This cup carries an encoder's lamp and board round a spinning glass disc. Heights are from the steel plate it stands on; angles are round the shaft.
- Plate: 2.0 mm holes on 11.6 radius at 180° and 270°; M2 threads on 14.4 radius at 135° and 315°; two screw heads 2.5 high on 15.3 radius at 45° and 225°.
- Hub: 10 across, with a flange 12 across under the disc, from 9.3 to 10.3; its set screw, at height 1.5, is tightened at 0° after the cup is on.
- Disc: 24 across, from 10.3 to 11.0; its tracks are on 9.2 radius.
- Lamp: 3 mm LED, flange 3.8, under the tracks at 90°; its wires leave near 110°.
- Board: 34 across, 1.2 thick, underside at 12.8. Two M2 screws hold it and the cup. It must be located without adjustment.

Up to 80 °C, steady in size. Outside at most 35 mm; 20,000 a year.

Lamp and detector both hang on this one piece, so it is moulded with its locating pegs on it, in glass-filled PPS, which moves little with heat. Black keeps stray light off the detector.

The plate's screw heads need 2.5 mm, so the cup, 34 mm across, stands on a narrower skirt, 25.5 mm across and 3 mm high. One 5 mm notch in the skirt lets a key reach the set screw; another lets out the lamp's wires. The tool parts at the shoulder between skirt and cup, with draft both ways.

Two 1.95 mm pegs enter the plate and two of 1.45 mm the board. Two columns with 2.2 mm holes carry the long screws, so clamping doesn't bend the 1.3 mm walls. The columns clear the disc by 0.4 mm. A tube at 9.2 mm radius holds the LED from below and ends 0.7 mm under the disc. The floor has a 12 mm hole for the hub. A small pointer stands below the shoulder.

The part in build123d (millimetres):

```python
"""Encoder housing. A cup on a skirt: the key reaches the hub's set screw through one notch, the lamp's wires leave by the other."""

import math
from build123d import *

LEAD_IN = 0.3
ENCODER_D, ENCODER_H, ENCODER_WALL, SKIRT_D, SKIRT_H = 34, 12.8, 1.3, 25.5, 3
COLUMN_R = 14.4
COLUMN_D = 4.2
COLUMN_ANGLES = (135, 315)
COLUMN_HOLE = 2.2
PEG_R, PEG_HOLE, PEG_L, PEG_PLAY, PEG_ANGLES = 11.6, 2, 1.5, 0.05, (180, 270)  # they locate the housing on the plate
BOARD_PEG_HOLE, BOARD_PEG_ANGLES, PEG_RIB = 1.5, (55, 215), (2.8, 1.8)  # they locate the board on the housing
KEY_NOTCH, WIRE_NOTCH, WIRE_ANGLE = 5, 5, 110
POINTER_W, POINTER_H, POINTER_ANGLE = 4.5, 2.6, 20
TRACK_R, LAMP_AT, TUBE_D, TUBE_TOP = 9.2, 4.4, 5.6, 9.6
HUB_HOLE = 12
BOARD_T = 1.2
BASE = (Align.CENTER, Align.CENTER, Align.MIN)
TOP = (Align.CENTER, Align.CENTER, Align.MAX)


def polar(r, angle):
    return (r * math.cos(math.radians(angle)), r * math.sin(math.radians(angle)))


def ring_of(r, angles):
    return [polar(r, a) for a in angles]


def lean(depth, angle):
    return depth * math.tan(math.radians(angle))


def section(points):
    """Half section of a round piece: (radius, z) corners."""
    with BuildSketch(Plane.XZ) as half:
        Polygon(*points, align=None)
    return half.sketch


def lamp_pocket():
    """The lamp's flange and body go in from below."""
    with BuildPart() as pocket:
        revolve(section([(0, SKIRT_H), (2.05, SKIRT_H), (2, LAMP_AT + 1), (1.65, LAMP_AT + 1), (1.6, TUBE_TOP), (0, TUBE_TOP)]), Axis.Z)
    return pocket.part


# The plate is centred on the shaft, and the pegs bring the board's detector within 0.15 of the disc's tracks, which are 0.8 apart; nothing is set by hand
outer, skirt, floor = ENCODER_D / 2, SKIRT_D / 2, SKIRT_H + ENCODER_WALL
up, down = lean(ENCODER_H - SKIRT_H, 0.6), lean(SKIRT_H, 1)
with BuildPart() as housing:
    revolve(section([(HUB_HOLE / 2, SKIRT_H), (skirt - ENCODER_WALL, SKIRT_H), (skirt - ENCODER_WALL + down, 0), (skirt - down, 0), (skirt, SKIRT_H), (outer, SKIRT_H),
                     (outer - up, ENCODER_H), (outer - ENCODER_WALL + up, ENCODER_H), (outer - ENCODER_WALL, floor), (HUB_HOLE / 2, floor)]), Axis.Z)
    for angle, width in ((0, KEY_NOTCH), (WIRE_ANGLE, WIRE_NOTCH)):
        with BuildSketch():
            with PolarLocations(skirt, 1, angle):
                Rectangle(2 * SKIRT_H, width)
        extrude(amount=SKIRT_H, taper=10, mode=Mode.SUBTRACT)
    with Locations([(*p, SKIRT_H) for p in ring_of(COLUMN_R, COLUMN_ANGLES)]):
        Cone(COLUMN_D / 2, COLUMN_D / 2 - up, ENCODER_H - SKIRT_H, align=BASE)
        Cone(COLUMN_D / 2 - down, COLUMN_D / 2, SKIRT_H, align=TOP)
        Cone(COLUMN_HOLE / 2, COLUMN_HOLE / 2 + up, ENCODER_H - SKIRT_H, align=BASE, mode=Mode.SUBTRACT)
        Cone(COLUMN_HOLE / 2 + down, COLUMN_HOLE / 2, SKIRT_H, align=TOP, mode=Mode.SUBTRACT)
    with Locations(ring_of(PEG_R, PEG_ANGLES)):
        Cone(PEG_HOLE / 2 + 0.25, PEG_HOLE / 2 + 0.25 + down, SKIRT_H, align=BASE)
        Cylinder((PEG_HOLE - PEG_PLAY) / 2, PEG_L, align=TOP)
    with BuildSketch(Plane.XY.offset(floor)):
        with Locations([Rot(0, 0, a) * Pos(COLUMN_R - PEG_RIB[1] / 2, 0) for a in BOARD_PEG_ANGLES]):
            Rectangle(*PEG_RIB, align=(Align.MIN, Align.CENTER))
    extrude(amount=ENCODER_H - floor, taper=0.6)
    with Locations([(*p, ENCODER_H) for p in ring_of(COLUMN_R, BOARD_PEG_ANGLES)]):
        Cylinder((BOARD_PEG_HOLE - PEG_PLAY) / 2, BOARD_T, align=BASE)
    chamfer(housing.edges().group_by(Axis.Z)[0] + housing.edges().group_by(Axis.Z)[-1], LEAD_IN)
    with BuildSketch(Plane.YZ.rotated((0, 0, POINTER_ANGLE)).offset(outer - 0.2)):
        Polygon((-POINTER_W / 2, SKIRT_H), (-0.4, SKIRT_H - POINTER_H), (0.4, SKIRT_H - POINTER_H), (POINTER_W / 2, SKIRT_H), align=None)
    extrude(amount=-ENCODER_WALL)
    with Locations((0, TRACK_R, floor)):
        Cone(TUBE_D / 2, TUBE_D / 2 - lean(TUBE_TOP - floor, 1), TUBE_TOP - floor, align=BASE)
    with Locations((0, TRACK_R, 0)):
        add(lamp_pocket(), mode=Mode.SUBTRACT)

result = housing.part
```
